Instrument modules stand on one another and need pins to locate them. Six go in each machine, 600 a year.

The pin stands on a module's roof, 1.52 mm sheet with a 4.2 mm hole, which can be reached from inside with a driver. The unit above is lowered on to it by hand, without a view of the pin. That unit has either a sheet floor with two slots 14.4 mm long, the left one 6.4 mm wide and the right one 8 mm, in which it is then drawn 8 mm forward, or a solid underside with 6.4 mm holes 9 mm deep. The unit's weight rests on its floor, not on the pin.

Sideways the pin sees about 50 N: 5 kg at four times its weight, shared by four pins. Modules are wiped with alcohol, and the pin must not stain the polished roof.

Nothing may show or protrude inside the roof except a screw head, so the pin is drawn down from inside by an M4 screw. That makes it a plain turned piece with a thread right through.

A diameter of 6 mm leaves 0.4 mm of play in the 6.4 mm holes, enough to lower a module by hand. It also leaves 1 mm of wall round the M4 thread. The flat foot bears on the sheet round the 4.2 mm hole, and 50 N sideways is little for a clamped M4 screw.

The height is 8 mm: it stays 1 mm short of the 9 mm blind holes. The top millimetre tapers by 0.6 mm a side, to find the hole unseen.

Stainless 304 matches the roof and is passivated, so it leaves no rust marks.

CAD program (build123d, mm):

```python
"""Stacking pin."""

from build123d import *

PIN_D = 6
PIN_H = 8
Z = Vector(0, 0, 1)
DOWN = (Align.CENTER, Align.CENTER, Align.MAX)
CUT = Mode.SUBTRACT


def on(at, way=Z):
    """The place at a point whose z axis looks that way."""
    return Location(Plane(at, z_dir=way))


def drill(points, way, d, depth):
    """Holes into the face that looks that way."""
    with Locations(*[on(p, way) for p in points]):
        Cylinder(d / 2, depth, align=DOWN, mode=CUT)


def section(points):
    """Half the section of a round piece, as (radius, z); a third number is the radius of the arc that arrives there."""
    with BuildSketch(Plane.XZ) as half:
        with BuildLine():
            for a, b in zip(points, points[1:] + points[:1]):
                RadiusArc(a[:2], b[:2], -b[2]) if len(b) > 2 else Line(a[:2], b[:2])
        make_face()
    return half.sketch


STACK_PIN = [(0, 0), (PIN_D / 2, 0), (PIN_D / 2, PIN_H - 1), (PIN_D / 2 - 0.6, PIN_H), (0, PIN_H)]

with BuildPart() as part:
    revolve(section(STACK_PIN), Axis.Z)
    drill([(0, 0, PIN_H)], Z, 4, PIN_H)  # M4

result = part.part
```
